A steel gear pin in a small servo has to be held at its lower end in a thin moulded nylon plate. Datum: the plate's top face.

- Pin: ground steel, 2 mm across, its end 1.2 mm below the datum.
- Plate: 2 mm thick, and closed underneath.
- Side load from the pin: up to about 170 N at stall, in either direction.
- A gear turns on the pin. Its steel end face, 3.7 mm across, runs at 0.15 mm above the datum and may rest here. Its wheel, 15.4 mm across, turns at 0.25 mm.
- The pin must come out by hand for service.
- Greased; 100,000 a year.

Straight in the nylon, the pin would press with 170 / (2 x 1.2) = 71 MPa, again and again. A brass bush spreads the load. The plate allows a seat only 1.2 mm deep, so the area has to come from the diameter: at 5.5 mm, with 1 mm of the depth bearing above the bush's chamfer, the pressure falls to 170 / (5.5 x 1) = 31 MPa.

It has no flange, because one 0.3 mm thick would touch the wheel that turns 0.25 mm above the plate. The bush stands on the floor of its seat instead, and rises 0.1 mm out of the plate. So the gear's steel end rests on greased brass, with 0.05 mm of play, and its wheel stays clear.

It is turned from bar, knurled and pressed in, 0.04 mm over its seat, with a 0.2 mm chamfer to lead it in. The bore is reamed to 2.01 mm, close enough to hold the pin upright and loose enough to draw it out.

The part in OpenSCAD (millimetres):

```openscad
// Deck bush.

$fn = 96;

CHAMFER = 0.2;  // usual lead-in
PRESS = 0.02;  // interference of a press fit, on the radius
CENTRE_PIN_D = 2;
BUSH_PLAY = 0.01;  // of a pin in its bushes
DECK_BUSH = [CENTRE_PIN_D, 5.5, 1.2];  // under the centre pin
PROUD = 0.1;  // a pinion stands out of its wheel, and the deck bush out of the deck, by this; they take the thrust

// A brass bush for a gear pin. Its origin lies in the mouth of its seat, out of which it stands by proud.
module bush(pin_d, seat_d, seat_l, proud) {
    bore_r = (pin_d + BUSH_PLAY) / 2;
    sleeve_r = seat_d / 2 + PRESS;
    rotate_extrude()
        polygon([
            [bore_r, -seat_l],
            [sleeve_r - CHAMFER, -seat_l],
            [sleeve_r, -seat_l + CHAMFER],
            [sleeve_r, proud],
            [bore_r + CHAMFER / 2, proud],
            [bore_r, proud - CHAMFER / 2]
        ]);
}

bush(DECK_BUSH[0], DECK_BUSH[1], DECK_BUSH[2], PROUD);
```
